A rate table's turning fork is locked for loading by a pin that drops into a fixed socket. This part holds the pin on the fork's flat front face.

Heights are from the fork's underside. The pin is 11.94 mm in diameter and 66 long, upright, 12 mm in front of the face. Its tip moves by hand between −22 and −34 mm; the socket's mouth is at −26. An M5 thumb screw with a 10 mm collar sits in the pin's side, 50 mm above the tip, and must clamp it at either end of travel.

The fork offers a vertical slot, 20 mm wide and at least 5 deep, from the underside up to 37 mm, and two M4 threads at 54 mm, 7.5 either side of centre. Below the underside, a round neck that turns with the fork leaves 5 mm free behind the plane of the face. An M5 × 0.5 proximity switch comes through the fork at 42 mm and must see the raised pin.

The pin's tip can be pushed sideways with 1.7 kN. Twelve a year, indoors.

The 1.7 kN side load would overload two M4 screws, so the shape takes it instead. I mill a 30 × 24 × 74 mm block from C45 bar with a tenon on its back, 19.94 mm wide and 4.5 deep, that fits the fork's slot. The load tips the block sideways, and the pressure at the tenon's ends comes to about 95 MPa, which steel and iron both bear. The screws only hold the block against the face.

The lower end hangs 11 mm below the fork, to support the pin close to its socket. The pin's bore is reamed to 12 mm and stops 60 mm above the block's lower end, so the M4 holes pass above it through solid metal.

A side slot, 6 mm wide and 17 long, lets the thumb screw travel exactly 12 mm, and its ends are the stops. The collar clamps on the flank beside it. A fine M5 thread in the back wall takes the switch. Chemical nickel plating, 5 µm thick, reaches into the blind bore and keeps it from rusting; the pin still has 0.05 mm of play.

The model, in FreeCAD:

```python
"""Stow guide. z = 0 is the block's lower end, 11 mm below the fork's underside; y = 0 is the fork's face, with the fork on the +y side."""

import FreeCAD as App
import Part
from FreeCAD import Vector

SLIP = 0.06  # the tenon under the fork's slot
CLEAR = {3: 3.4, 4: 4.5, 5: 5.5, 6: 6.6, 8: 9, 10: 11, 12: 13.5, 16: 17.5}
SENSOR = (5, 0.5, 25)
Y = Vector(0, 1, 0)
Z = Vector(0, 0, 1)

LOCK_SIZE = (30, 24, 74)
LOCK_PIN_D = 12
LOCK_TRAVEL = 12
LOCK_KNOB_Z = 39
LOCK_SLOT = (LOCK_TRAVEL + 5, 6)
LOCK_TENON = (20, 4.5, 47)
LOCK_SCREW_X, LOCK_SCREW_Z = 7.5, 65
LOCK_SENSOR_Z, LOCK_WALL = 53, (LOCK_SIZE[1] - LOCK_PIN_D) / 2  # its switch sees the pin when that is right up, and loses it before the tip comes down to the socket's mouth

wide, deep, high = LOCK_SIZE
guide = Part.makeBox(wide, deep, high, Vector(-wide / 2, -deep, 0))
tenon_wide = LOCK_TENON[0] - SLIP
tenon = Part.makeBox(tenon_wide, LOCK_TENON[1], LOCK_TENON[2], Vector(-tenon_wide / 2, 0, 0))
guide = guide.fuse(tenon).removeSplitter()

# the slot's ends stop the thumb screw
y, z = -deep / 2, LOCK_KNOB_Z - LOCK_TRAVEL / 2
r = LOCK_SLOT[1] / 2
top = z + LOCK_SLOT[0] / 2
bottom = z - LOCK_SLOT[0] / 2
a = Vector(0, y - r, bottom + r)
b = Vector(0, y + r, bottom + r)
c = Vector(0, y + r, top - r)
d = Vector(0, y - r, top - r)
outline = Part.Wire([
    Part.Arc(a, Vector(0, y, bottom), b).toShape(),
    Part.LineSegment(b, c).toShape(),
    Part.Arc(c, Vector(0, y, top), d).toShape(),
    Part.LineSegment(d, a).toShape(),
])
slot = Part.Face(outline).extrude(Vector(wide / 2, 0, 0))
guide = guide.cut(slot)

bore = Part.makeCylinder(LOCK_PIN_D / 2, 60, Vector(0, -deep / 2, 0), Z)
guide = guide.cut(bore)
for x in (-LOCK_SCREW_X, LOCK_SCREW_X):
    bolt = Part.makeCylinder(CLEAR[4] / 2, deep, Vector(x, -deep, LOCK_SCREW_Z), Y)
    guide = guide.cut(bolt)
sensor_tap = Part.makeCylinder(SENSOR[0] / 2, LOCK_WALL + 1, Vector(0, 0, LOCK_SENSOR_Z), -Y)
guide = guide.cut(sensor_tap)

result = guide.removeSplitter()
Part.show(result)
```
